Eight of these wheels carry a tracked robot on the inside of its rubber tracks, in mud, grit and water. Measured from the track's middle, the guide horns on its inner face reach 30 mm to each side and stand 16 mm high; the wheel must straddle them and be guided by them. It turns on a fixed axle, 19 mm thick in the middle, on two sealed bearings 6202 (35 mm outside, 11 mm wide) whose outer faces lie 56 mm from the middle. The side plates that hold the axle are 115 mm apart. The axle's centre runs 35 mm above the track's inner face. Fully loaded the robot weighs 740 kg, 0.9 kN a wheel, and 3.6 kN if it teeters on two. It runs at 150 rpm. At 40 robots a year, that makes 320 wheels.

The axle's height fixes the diameter at 70 mm. To clear the horns I turn a waist 64 mm long and 34 mm in diameter, which leaves 2 mm beside the horns and 2 mm over their tips. The shoulders of the waist then keep the track in line.

What remains are two treads, each 24 mm wide, with the bearings almost under them. At 3.6 kN the waist bends with only 1,800 N x 6.5 mm = 12 N m, about 4 MPa, so a 5 mm wall round the 24 mm bore is ample.

I turn the wheel in one piece from S235 bar. Welded rims on a tube would save steel, but the two seats would have to be bored after welding anyway. The seats are 11 mm deep and 0.01 mm under the bearing's size, for a press fit. The treads' outer edges are bevelled by 2 mm to spare the rubber. Their inner edges, at the waist, are rounded by 2 mm. The horns taper toward their tips, so it is these edges that rub on the horns' roots when the track is pushed sideways, and sharp ones would cut into them. A bevel would only set another edge against the horns' slope, 2 mm further up.

CAD program (CadQuery, mm):

```python
"""Road wheel."""

import cadquery as cq

HORN = 16
WHEEL_D, WHEEL_HALF, WHEEL_BEARING = 70, 56, 45
WAIST_HALF, WAIST_D = 32, WHEEL_D - 2 * HORN - 4
BEARINGS = {"7001": (12, 28, 8), "71902": (15, 28, 7), "6202": (15, 35, 11), "6204": (20, 47, 14), "NJ205": (25, 52, 15), "61813": (65, 85, 10)}
SEAT_FIT = 0.01

seat = BEARINGS["6202"][1] - SEAT_FIT
wheel = (  # the treads' inner edges are rounded, since they rub on the track's horns
    cq.Workplane("XZ")
    .moveTo(24 / 2, 0)
    .lineTo(24 / 2, WHEEL_BEARING)
    .lineTo(seat / 2, WHEEL_BEARING)
    .lineTo(seat / 2, WHEEL_HALF - 0.5)
    .lineTo(seat / 2 + 0.5, WHEEL_HALF)
    .lineTo(WHEEL_D / 2 - 2, WHEEL_HALF)
    .lineTo(WHEEL_D / 2, WHEEL_HALF - 2)
    .lineTo(WHEEL_D / 2, WAIST_HALF + 2)
    .tangentArcPoint((WHEEL_D / 2 - 2, WAIST_HALF), relative=False)
    .lineTo(WAIST_D / 2, WAIST_HALF)
    .lineTo(WAIST_D / 2, 0)
    .close()
    .revolve(360, (0, 0), (0, 1))
    .mirror("XY", union=True)
)

result = wheel
```
